Please design the bearing for a door's latch rods. The rod is 5 mm zinc-plated steel and slides 11 mm, dry, each time the door is opened.

The bearing goes into an 8 mm hole in 2 mm steel sheet, powder coated about 0.07 mm on every face. It is pushed in by hand from the door's end, before the rod is fed through, and must not come out in use. At the door's lower end it also carries the door: up to 60 N rests on a single bearing, which stands on a steel plate with a 7 × 5.6 mm slot for the rod and holds the door's end 3 mm above it. Up to 12 mm of depth is free behind the sheet, and 7 mm round the axis.

24,000 a year.

Acetal slides dry on plated steel and can bend at a snap, so the bush is moulded in it. The mould parts through the axis, and a side core forms the bore.

The collar is 12 mm wide and 3 mm thick, which sets the door's height. Its face bears on about 46 mm² round the slot, so 60 N gives 1.3 MPa.

The body is 7.7 mm for a hole that powder closes to about 7.86. Two arms, 2.6 mm wide, carry barbs 9 mm across, which catch 2.4 mm behind the collar. Going in, each arm bends 0.57 mm over 7.1 mm, a strain of about 2%.

The bore is 5.3 mm at the collar and opens slightly with draft. Once the rod is through, the arms can move in only about 0.2 mm. The barbs overlap the hole by more than that, so the rod locks the bush in place.

The model, in OpenSCAD:

```openscad
// Bush. The collar lies under z = 0; two barbed arms catch behind the steel sheet, and the rod then keeps them out.

$fn = 96;
eps = 0.01;

CAP_T = 2;
BUSH_D = 7.7;
BUSH_L = 12;
BUSH_BORE = 5.3;
COLLAR_D = 12;
COLLAR_H = 3;
BARB_D = 9;
BARB_AT = CAP_T + 0.4;  // catches behind the coated sheet, CAP_T thick when bare
BARB_L = 3;
SNAP_W = 2.6;  // the arms that carry the barbs
SNAP_ROOT = 9.5;
SNAP_SLOT = 1.1;
PIN_DRAFT = 0.6;
PLAY = 0.3;

body = BUSH_D / 2;
collar = COLLAR_D / 2;

// The bush's bore, closest at the collar.
module bore() {
    h = COLLAR_H + 2 * BUSH_L;
    translate([0, 0, -COLLAR_H - eps])
        cylinder(
            h = h + eps,
            r1 = BUSH_BORE / 2 - eps * tan(PIN_DRAFT),
            r2 = BUSH_BORE / 2 + h * tan(PIN_DRAFT)
        );
}

// Slightly oversize below and at the sides: the slots trim the barbs flush with the arms.
module barbs() {
    intersection() {
        rotate_extrude()
            polygon([
                [0, BARB_AT - eps],
                [BARB_D / 2, BARB_AT - eps],
                [BARB_D / 2, BARB_AT + 0.5],
                [body, BARB_AT + BARB_L],
                [0, BARB_AT + BARB_L]
            ]);
        cube([BARB_D + 1, SNAP_W + SNAP_SLOT, 2 * BUSH_L], center = true);
    }
}

module slots() {
    width = SNAP_W + 2 * SNAP_SLOT;
    difference() {
        translate([-BARB_D, -width / 2, 0])
            cube([2 * BARB_D, width, SNAP_ROOT]);
        translate([-BARB_D - 1, -SNAP_W / 2, BARB_AT])
            cube([2 * (BARB_D + 1), SNAP_W, SNAP_ROOT]);
    }
}

module bush() {
    difference() {
        union() {
            rotate_extrude()
                polygon([
                    [0, -COLLAR_H],
                    [collar - 1, -COLLAR_H],
                    [collar, 1 - COLLAR_H],
                    [collar, 0],
                    [body, 0],
                    [body, BUSH_L - PLAY],
                    [body - PLAY, BUSH_L],
                    [0, BUSH_L]
                ]);
            barbs();
        }
        slots();
        bore();
    }
}

bush();
```
